Three pieces that carry a syringe, its needle guide and its plunger motor must sit in line on one plate, which bolts to a sliding bearing block behind. Datum: needle line x = 0; underside of the needle guide z = 0.

In front, by z range, with M3 screws and a 3 mm dowel:
- guide, 0 to 10: screws x ±5.5, z 5; dowel (19, 4)
- syringe holder, 76 to 86: screws x ±5.5, dowel x 13.5, z 81
- motor shelf, 188 to 196: screws x 1.5 and 13.5, dowel x 7.5, z 192

Behind, from z 97.5 to 166: the block, M4 at (-5, 104), (6.5, 104), (6.5, 148); 3 mm dowels (-5, 114), (6.5, 134).

The plate's front face is 12 mm behind the needle; a slider runs 0.8 mm before it. Over the block, stay within x -12 to 19. If the plunger jams, the holder is pushed up with 47 N on the needle line. 200 a year.

Alignment decides this piece, so it is milled from 6061, 5 mm thick, with every seat in the same plate. Each front piece lies in a cross groove 1 mm deep and 0.02 mm taller than the piece. The groove keeps it square and its upper edge takes the needle's push; the dowel only sets it sideways. The lowest groove is open below.

In round holes these three dowels would set the height as well. With 0.02 mm play in the groove, dowel and groove would have to agree within about 0.01 mm, over two milled parts, or the piece would bind or miss the upper edge. So the three holes are upright slots, 3.02 mm wide and 4 mm high, and each piece is pushed up against its upper edge while its screws are tightened.

On the bearing block, the lower dowel fits a reamed hole and places the plate. The upper one only stops it turning, in a slot 3.02 by 4 mm that points at the lower, so an error in dowel pitch does no harm.

All screws are countersunk; those into the block must be, with a slider 0.8 mm away. The outline follows the seats: a foot out to x = 22.5 for the guide's dowel, and a head from -3 to 18 for the shelf. At the holder's groove, 47 N × 15 mm on about 12 x 4 mm left between the holes gives 22 MPa.

The model, in CadQuery:

```python
"""Carriage plate."""

import math
import cadquery as cq

CLEAR = {2: 2.4, 2.5: 2.9, 3: 3.4, 4: 4.5, 5: 5.5, 6: 6.6}
SINK = {3: 6.8, 4: 9}  # ISO 10642
LEAD_IN = 0.3
BLOCK_Z = 259.5
BUSHING_L = 24
SPINE_Y, SPINE_T, SPINE_HALF, SPINE_HEAD_X = 12, 5, 11, (-3, 18)
SPINE_BACK = SPINE_Y + SPINE_T
SEAT_DEPTH = 1
SEAT_PLAY = 0.02
NOSE_DOWEL, HOLDER_DOWEL_X, SHELF_DOWEL_X, NOSE_TAB = (19, 4), 13.5, 7.5, (22.5, 8)
BLOCK_SCREWS, BLOCK_DOWELS = [(-5, 266), (6.5, 266), (6.5, 310)], [(-5, 276), (6.5, 296)]
NOSE_Z = 162
NOSE_T = 10
HOLDER_Z = 238
HOLDER_T = 10
SEAT_SCREWS = (-5.5, 5.5)
HOLDER_TOP = HOLDER_Z + HOLDER_T
STROKE = 70
BUSH_L = 32
SHELF_Z = HOLDER_TOP + BUSH_L + STROKE
SHELF_T = 8
SHELF_SCREWS = (1.5, 13.5)
SHELF_TOP = SHELF_Z + SHELF_T

SEAT_DOWELS = [(NOSE_DOWEL[0], NOSE_Z + NOSE_DOWEL[1]), (HOLDER_DOWEL_X, HOLDER_Z + HOLDER_T / 2), (SHELF_DOWEL_X, SHELF_Z + SHELF_T / 2)]
SPINE_SCREWS = ([(x, NOSE_Z + NOSE_T / 2) for x in SEAT_SCREWS]
                + [(x, HOLDER_Z + HOLDER_T / 2) for x in SEAT_SCREWS]
                + [(x, SHELF_Z + SHELF_T / 2) for x in SHELF_SCREWS])
# The other dowels lie in slots: the block's upper one points at the lower; those of the front pieces are upright, since the grooves set the height
DOWEL_SLOT, DOWEL_SLOT_AT = (4, 3 + SEAT_PLAY), (BLOCK_DOWELS[1][0], BLOCK_DOWELS[1][1] - NOSE_Z)
DOWEL_SLOT_ANGLE = math.degrees(math.atan2(BLOCK_DOWELS[1][1] - BLOCK_DOWELS[0][1], BLOCK_DOWELS[1][0] - BLOCK_DOWELS[0][0]))
SPINE_GROOVES = [(z - NOSE_Z - SEAT_PLAY, z - NOSE_Z + t) for z, t in ((NOSE_Z, NOSE_T), (HOLDER_Z, HOLDER_T), (SHELF_Z, SHELF_T))]
SPINE_LIP, GROOVE_HALF = 3, NOSE_TAB[0] + 1

w, top, wide, narrow = SPINE_HALF, SHELF_TOP + SPINE_LIP - NOSE_Z, HOLDER_Z - NOSE_Z, BLOCK_Z + BUSHING_L - NOSE_Z
left, right = SPINE_HEAD_X

# Workplanes on the back face: one looks into the plate (x, z), the other out of it (z, x)
inward = cq.Workplane("XZ", origin=(0, SPINE_BACK, 0))
outward = cq.Workplane("ZX", origin=(0, SPINE_BACK, 0))
front = cq.Workplane("XZ", origin=(0, SPINE_Y, 0))

plate = (
    inward
    .polyline([(-w, 0), (NOSE_TAB[0], 0), NOSE_TAB, (w, NOSE_TAB[1]), (w, wide - 12), (right, wide - 5),
               (right, top), (left, top), (left, narrow + 8), (-w, narrow)])
    .close()
    .extrude(SPINE_T)
)
plate = plate.edges("|Y and (<Z or >Z or >X)").fillet(1)
plate = plate.edges(cq.selectors.NearestToPointSelector((w, SPINE_Y + SPINE_T / 2, NOSE_TAB[1]))).fillet(2)
plate = plate.edges("|Y").filter(lambda e: wide - 15 < e.Center().z < narrow + 10).fillet(5)

for z0, z1 in SPINE_GROOVES:
    groove = cq.Workplane().box(2 * GROOVE_HALF, SEAT_DEPTH, z1 - z0, centered=(True, False, False))
    plate = plate.cut(groove.translate((0, SPINE_Y, z0)))

# Dowel slots, with a lead-in at the back
plate = (
    plate.copyWorkplane(inward)
    .pushPoints([DOWEL_SLOT_AT])
    .slot2D(*DOWEL_SLOT, DOWEL_SLOT_ANGLE)
    .cutBlind(SPINE_T)
    .copyWorkplane(inward)
    .pushPoints([(x, z - NOSE_Z) for x, z in SEAT_DOWELS])
    .slot2D(*DOWEL_SLOT, 90)
    .cutBlind(SPINE_T)
)
slot_edges = [e for slot in plate.faces(">Y").val().innerWires() for e in slot.Edges()]
plate = plate.newObject(slot_edges).chamfer(LEAD_IN)

# Screws of the nose, holder and shelf, then those of the block, then its reamed dowel hole
plate = (
    plate.copyWorkplane(outward)
    .pushPoints([(z - NOSE_Z, x) for x, z in SPINE_SCREWS])
    .cskHole(CLEAR[3], SINK[3], 90)
    .copyWorkplane(front)
    .pushPoints([(x, z - NOSE_Z) for x, z in BLOCK_SCREWS])
    .cskHole(CLEAR[4], SINK[4], 90)
    .copyWorkplane(outward)
    .pushPoints([(z - NOSE_Z, x) for x, z in BLOCK_DOWELS[:1]])
    .cskHole(3, 3 + 2 * LEAD_IN, 90)
)

result = plate
```
